A toy quadcopter carries two small image sensors, one looking forward and one down. Each needs a surround that holds it square behind a hole in the camera's housing.
- Datum: the inner face of the housing wall. The hole is 14.5 mm across, and the wall up to 1.1 mm thick.
- Behind the wall there is a square space, 15.1 mm wide and 1.09 mm deep at its tightest, with corners rounded to a radius of 1.55 mm, to hold the surround and keep it from turning.
- In front, it may stand out 5.7 mm from the datum at most.
- Sensor: a lens barrel 7 mm across and 3.6 mm long, with glass doming 0.4 mm further, on a square base of 8.2 x 8.2 x 3 mm. It is fitted from behind, and must sit level.
- The glass should not touch a table, and nothing may shade the picture.
- Painted silver to match the housing. 200,000 a year.

Trapping a flange needs no screw, so the bezel has a 15 mm square one, 1.05 mm thick, that fills the space behind the wall. A round body of 14.4 mm passes through the hole and stands out 5.6 mm.

The front is a dish, 1.2 mm deep. The barrel ends at its foot, so even the domed glass stays 0.8 mm behind the rim. The dish opens at about 66° from the axis, wide enough not to shade the view.

The sensor slides into a 7.08 mm bore until its base meets the bore's rear end. A barrel that short would not hold it level alone, so four ribs, two on either side of the square base, hold it with 0.04 mm of play on each side, and a drop of glue keeps it there. Between bore and outer wall the body is hollow, which keeps the walls between 1 and 1.3 mm. The four ribs run up to the back of the painted dish, which is 1.25 mm thick, and a rib should have no more than about 60% of the wall it meets, or a sink mark shows in front. Ribs of 1 mm would grow with their draft to 1.09 mm there, or 87%. So they are 0.6 mm thick and reach 0.69 mm at the dish, which is 55% of it and about 60% of the round outer wall. The bezel is moulded in ABS, which takes the paint.

The part in build123d (millimetres):

```python
"""Lens bezel. z = 0 is the face of its flange; the dish looks to +z."""

import math
from build123d import *

RIB_WALL, HEAD_WALL = 0.6, 1.05  # thickness of the ribs, thin against sink marks; of the flange and the round walls
DRAFT = 1.0
BEZEL_D, BEZEL_L, BEZEL_FLANGE, BEZEL_DISH, LENS_D = 14.4, 5.6, 15, 1.2, 7
SENSOR_BASE = (8.2, 8.2, 3)
SENSOR_LENS_L = 3.6
SENSOR_RIB_Y = 2.8


def block(xs, ys, z0, z1, draft=0.0):
    """A block between two x and two y at z0, which widens toward z1 by its draft."""
    more = abs(z1 - z0) * math.tan(math.radians(draft))
    ring = lambda z, e: Wire.make_polygon([(min(xs) - e, min(ys) - e, z), (max(xs) + e, min(ys) - e, z), (max(xs) + e, max(ys) + e, z), (min(xs) - e, max(ys) + e, z)])
    if not draft:
        return Solid.make_box(abs(xs[1] - xs[0]), abs(ys[1] - ys[0]), abs(z1 - z0), Plane((min(xs), min(ys), min(z0, z1))))
    return Solid.make_loft([ring(z0, 0), ring(z1, more)], ruled=True)


def across(width, middle=0.0):
    return middle - width / 2, middle + width / 2


def side_of(side, a, b):
    return side * a, side * b


r, lens, foot = BEZEL_D / 2, LENS_D / 2 + 0.04, BEZEL_L - BEZEL_DISH - SENSOR_LENS_L
with BuildPart() as bezel:
    with BuildSketch(Plane.XZ):
        Polygon((r, 0), (r - 0.08, BEZEL_L - 0.3), (r - 0.35, BEZEL_L), (r - 1, BEZEL_L), (lens, BEZEL_L - BEZEL_DISH), (lens, foot + 0.3), (lens + 0.2, foot), (lens + HEAD_WALL, foot), (lens + HEAD_WALL + 0.05, BEZEL_L - BEZEL_DISH - 0.85),
                (r - HEAD_WALL - 0.1, BEZEL_L - 1.45), (r - HEAD_WALL, 0), align=None)
    revolve(axis=Axis.Z)
    with BuildSketch():
        RectangleRounded(BEZEL_FLANGE, BEZEL_FLANGE, 1.5)
        Circle(r - HEAD_WALL, mode=Mode.SUBTRACT)
    extrude(amount=-HEAD_WALL)
    # Four ribs hold the sensor's square base level
    ribs = [block(side_of(s, lens - 0.6, r - 1.4), across(RIB_WALL, t * SENSOR_RIB_Y), -HEAD_WALL, BEZEL_L - 1.4, 0.5) for s in (-1, 1) for t in (-1, 1)]
    add([rib - block(across(SENSOR_BASE[0] + 0.08), across(BEZEL_D), foot, -2, DRAFT) for rib in ribs])

result = bezel.part
```
